This panel closes the front of a compressor's electrical box above the door. It carries the controller and the emergency stop.

Datum: the middle of four M5 threads in the box's frame, spaced 487 × 178 mm.

- Frame: its face lies 22 mm behind the panel's front and runs along both sides and the lower edge.
- Free space: 255 mm to the left, 257 right, 100 up, 102.5 down.
- Controller: centred 5 mm left of the datum. Its 184 × 96 mm board goes in from the front, and two leads pass round the board's edge. Housings on both faces clamp the panel with four 3.5 mm screws, spaced 224 × 90 mm.
- Stop button: 186.5 mm right of the datum, a 22 mm device with a lug 3 mm wide that reaches 12.6 mm above its axis. It is pushed with about 40 N and twisted to release.
- Welded to the panel's back, as parts of their own: a spacer at each of the four fixing holes, 10 mm across with a 5.5 mm bore and 20.5 mm long, and an M6 earth stud 185 mm left of the datum and 39 mm above it.
- Surroundings: workshop, wood dust, up to 40 °C.
- Quantity: 1,500 a year.

The panel has to hold two devices flat and bridge 22 mm to the frame. I fold it as a shallow tray from 1.5 mm DC01, laser cut and powder coated. At 1,500 a year, press tools for a panel of this size would not pay.

- **Rim.** All four flanges are 22 mm deep. They stiffen the thin face, and the side and lower ones meet the frame.
- **Outline.** 507 × 199 mm leaves 1 to 3 mm free all round.
- **Controller opening.** 196 × 108 mm leaves 6 mm all round the board, so it goes in from the front and its leads pass the edge. At each side, 12 mm of sheet remains between the opening and the 4 mm screw holes, for the housings to clamp.
- **Stop button hole.** It is 22.4 mm, with a notch 3.2 mm wide at the top. The notch takes the lug, so the button cannot turn when it is twisted to release.
- **Fixing.** Four 5.5 mm holes clear the M5 screws. The spacers behind them carry the screws' force across the 20.5 mm to the frame; without them it would dent the face.
- **Earthing.** The coating insulates the panel, so a lead from its M6 stud bonds it to the box. Spacers and stud are welded on before coating, and the stud is masked.

The part in FreeCAD (millimetres):

```python
"""Fascia. The middle of the four M5 threads is at x = 255, z = 861; the panel's front lies on y = 0, and y runs back to the frame."""

import math
import FreeCAD as App
import Part
from FreeCAD import Vector

X, Y, Z = Vector(1, 0, 0), Vector(0, 1, 0), Vector(0, 0, 1)
CLEARANCE = {4: 4.5, 5: 5.5, 6: 6.6, 8: 9, 10: 11}
BUTTON_HOLE = 22.4
BUTTON_NOTCH = (3.2, 24.1)
SHEET = 1.5
DOOR_X = (3, 510)
FASCIA_Z = (761, 960)
FASCIA_SCREWS = [(x, z) for x in (11.5, 498.5) for z in (772, 950)]
STOP_AT = (441.5, 861)
CONTROLLER = Vector(250, 0, 861)
BOX_FRONT = 22
BEZEL_BOSSES = [(u, v) for u in (-112, 112) for v in (-45, 45)]
BOARD_CUTOUT = (196, 108)
BOSS_HOLE = 4


def rounds(places, d):
    """Cutters for round holes through the face of the panel."""
    return [Part.makeCylinder(d / 2, SHEET, Vector(x, 0, z), Y) for x, z in places]


def window(x, z, w, h, r=0):
    """A cutter for a rectangular hole through the face of the panel, centred on x, z."""
    shape = Part.makeBox(w, SHEET, h, Vector(x - w / 2, 0, z - h / 2))
    if r:
        corners = [e for e in shape.Edges if e.BoundBox.YLength > SHEET / 2]
        shape = shape.makeFillet(r, corners)
    return shape


def fold(a, b, deep, across, along, start, end, t=SHEET):
    """A sheet on y = 0 from a to b, with both sides folded back; each bend has an inside radius of t."""
    bend = 2 * t

    def at(u, y):
        return across * u + Y * y + along * start

    def side(inset):
        """The corners of one side of the sheet, with the middle of each bend."""
        mid = bend - (bend - inset) * math.sqrt(0.5)
        return [
            at(a + inset, deep), at(a + inset, bend), at(a + mid, mid), at(a + bend, inset),
            at(b - bend, inset), at(b - mid, mid), at(b - inset, bend), at(b - inset, deep),
        ]

    def edges(p):
        return [
            Part.LineSegment(p[0], p[1]).toShape(),
            Part.Arc(p[1], p[2], p[3]).toShape(),
            Part.LineSegment(p[3], p[4]).toShape(),
            Part.Arc(p[4], p[5], p[6]).toShape(),
            Part.LineSegment(p[6], p[7]).toShape(),
        ]

    outer, inner = side(0), side(t)
    section = Part.Wire(
        edges(outer)
        + [Part.LineSegment(outer[-1], inner[-1]).toShape()]
        + edges(inner[::-1])
        + [Part.LineSegment(inner[0], outer[0]).toShape()]
    )
    return Part.Face(section).extrude(along * (end - start))


def tray(x0, x1, z0, z1, deep):
    """A panel with its face on y = 0 and four flanges folded back; at the corners the side ones run past the others, a sheet's thickness clear of their ends."""
    bend = 2 * SHEET
    sides = fold(x0, x1, deep, X, Z, z0 + bend, z1 - bend)
    ends = fold(z0, z1, deep, Z, X, x0 + bend, x1 - bend)
    closers = [
        Part.makeBox(SHEET, deep - bend - SHEET, z1 - z0, Vector(x, bend + SHEET, z0))
        for x in (x0, x1 - SHEET)
    ]
    return sides.multiFuse([ends] + closers).removeSplitter()


def button_hole(u, v):
    width, over = BUTTON_NOTCH
    height = over - BUTTON_HOLE / 2
    notch = window(u, v + height / 2, width, height)
    return rounds([(u, v)], BUTTON_HOLE)[0].fuse(notch).removeSplitter()


fascia = tray(*DOOR_X, *FASCIA_Z, BOX_FRONT)
cutters = [window(CONTROLLER.x, CONTROLLER.z, *BOARD_CUTOUT, 3)]
cutters += rounds([(CONTROLLER.x + u, CONTROLLER.z + v) for u, v in BEZEL_BOSSES], BOSS_HOLE)
cutters.append(button_hole(*STOP_AT))
cutters += rounds(FASCIA_SCREWS, CLEARANCE[5])
for cutter in cutters:
    fascia = fascia.cut(cutter)

result = fascia.removeSplitter()
Part.show(result)
```
